This is the long middle section of a landing strut on a test rocket that lands on its feet. The strut is pinned at both ends, 1,478 mm between pins. Your section spans 1,019 mm between the shoulders of two aluminium 6061 end fittings. Each fitting will get a 15 mm long spigot turned to suit your bore, and clamps will be made to suit your outside.

At the end of its damper's stroke the strut is pressed with 7.2 kN. I want at least 1.5 times that before it buckles, taking the whole strut as if it had your section. It flies, so keep it light. Outdoors, dust, some engine heat. Four a year.

Buckling decides the diameter; plain stress hardly matters. For a 40 × 2 mm aluminium tube the second moment is 43,200 mm⁴, so the strut buckles at π² × 69,000 × 43,200 / 1,478² = 13.5 kN, which is 1.9 times the load. A 30 × 2 tube would reach only 5.4 kN and fail.

The direct stress is 7,200 / 239 = 30 MPa, so welding the ends is acceptable although it softens 6061-T6 locally. Using the fittings' alloy makes that weld straightforward.

The piece is stock tube sawn square to 1,019 mm, with no holes. The bore is 36 mm; spigots turned slightly under that line the pieces up before welding. Brackets can clamp round the outside, so nothing has to be drilled through the loaded wall.

CAD program (CadQuery, mm):

```python
"""Strut tube."""

import math
import cadquery as cq


def sind(angle):
    return math.sin(math.radians(angle))


def cosd(angle):
    return math.cos(math.radians(angle))


Z_SOLE = 150
TANK_R = 318
Z_LOX = 1440
CLEVIS_H = 30
EYE_OUT = 24
FOOT_R = 1190
FOOT_T = 5
SOLE_T = 5
Z_FOOT_PIN = Z_SOLE + SOLE_T + FOOT_T + CLEVIS_H
STRUT_LATITUDE = -6
STRUT_TOP = cq.Vector(0, -(TANK_R + CLEVIS_H) * cosd(STRUT_LATITUDE), Z_LOX + (TANK_R + CLEVIS_H) * sind(STRUT_LATITUDE))
FOOT_PIN = cq.Vector(0, -FOOT_R, Z_FOOT_PIN)
STRUT_L = (STRUT_TOP - FOOT_PIN).Length
STRUT_D = 40
STRUT_WALL = 2
CAP_L = 50
S_TUBE = 385

STRUT_TUBE_L = STRUT_L - EYE_OUT - CAP_L - S_TUBE

result = (
    cq.Workplane("XY")
    .circle(STRUT_D / 2)
    .circle(STRUT_D / 2 - STRUT_WALL)
    .extrude(STRUT_TUBE_L)
)
```
